A wafer robot's base needs a lid round its lifting column, which is 135 mm in diameter; the arm is fitted later. From the column's axis (y rearward), the lid rests on a cast frame from y −107 back, with M4 threads at x ±77 and ±137, y −96, and on two folded tabs with M4 nuts at x ±97 and ±140, y 66. A plastic seal round the column has a neck 139.5 mm in diameter that stands 2 mm above the resting plane. The side walls' outer faces are at x ±146 as far back as y −51 and at x ±169 behind that; the rear wall's is at y 76. A separate front plate, 116 mm wide, ends at y −85.3. The lid bears no more than a leaning hand, stands in ISO class 1 air, and is needed 400 times a year.

The arm comes on later, so the lid can be one closed plate lowered over the column, with no seam running into its hole. It is laser-cut from stainless 304 and has no folds, as frame and tabs already carry it.

The hole is 140 mm in diameter, which leaves 0.25 mm round the seal's neck. The plate is 2 mm thick and so ends flush with that neck. The thickness also helps at the weakest place: behind the hole only 76 − 70 = 6 mm of plate is left, and no tab supports it there.

The outline follows the walls' outer faces, with the step at y −51. A notch 116.6 mm wide takes the end of the front plate with 0.3 mm of play on each side. Eight 4.5 mm holes match the frame and tabs. On both faces the edges of the outline and of the column's hole are broken by 0.2 mm; those of the eight screw holes stay as cut.

CAD program (CadQuery, mm):

```python
"""Top cover."""

import cadquery as cq

CLEARANCE = {2: 2.4, 2.5: 2.9, 3: 3.4, 4: 4.5, 5: 5.5, 6: 6.6, 8: 9}


def both_x(*points):
    return [(s * x, y) for x, y in points for s in (1, -1)]


REAR = 76
FLANGE_HALF = 145
LAND_HALF, LAND_Y = 58, -107
SHEET = 1
TOP_T = 2
EDGE_BREAK = 0.2  # brushed off the large covers' cut edges
COVER_HALF = 169
STEP_Y = -51
SEAM_Y = -85
TAB_SCREWS = both_x((97, REAR - 10), (140, REAR - 10))
LAND_SCREWS = both_x((77, -96), (137, -96))
SEAL_NECK = 69.75


def mirrored(points):
    """A whole outline from its half at +x."""
    return points + [(-x, y) for x, y in points[::-1]]


narrow = FLANGE_HALF + SHEET
# corner and its radius
corners = [
    ((LAND_HALF + 0.3, LAND_Y), 1),
    ((narrow, LAND_Y), 2),
    ((narrow, STEP_Y), 2),
    ((COVER_HALF, STEP_Y), 2.5),
    ((COVER_HALF, REAR), 1.5),
]

cover = (
    cq.Workplane("XY")
    .polyline(mirrored([(LAND_HALF + 0.3, SEAM_Y)] + [point for point, _ in corners]))
    .close()
    .extrude(TOP_T)
)
for point, radius in corners:
    for x, y in both_x(point):
        cover = cover.edges(cq.selectors.NearestToPointSelector((x, y, TOP_T / 2))).fillet(radius)

cover = cover.faces(">Z").workplane(origin=(0, 0, 0)).hole(2 * SEAL_NECK + 0.5)
cover = cover.faces("|Z").edges().chamfer(EDGE_BREAK)
cover = (
    cover.faces(">Z")
    .workplane(origin=(0, 0, 0))
    .pushPoints(LAND_SCREWS + TAB_SCREWS)
    .hole(CLEARANCE[4])
)

result = cover
```
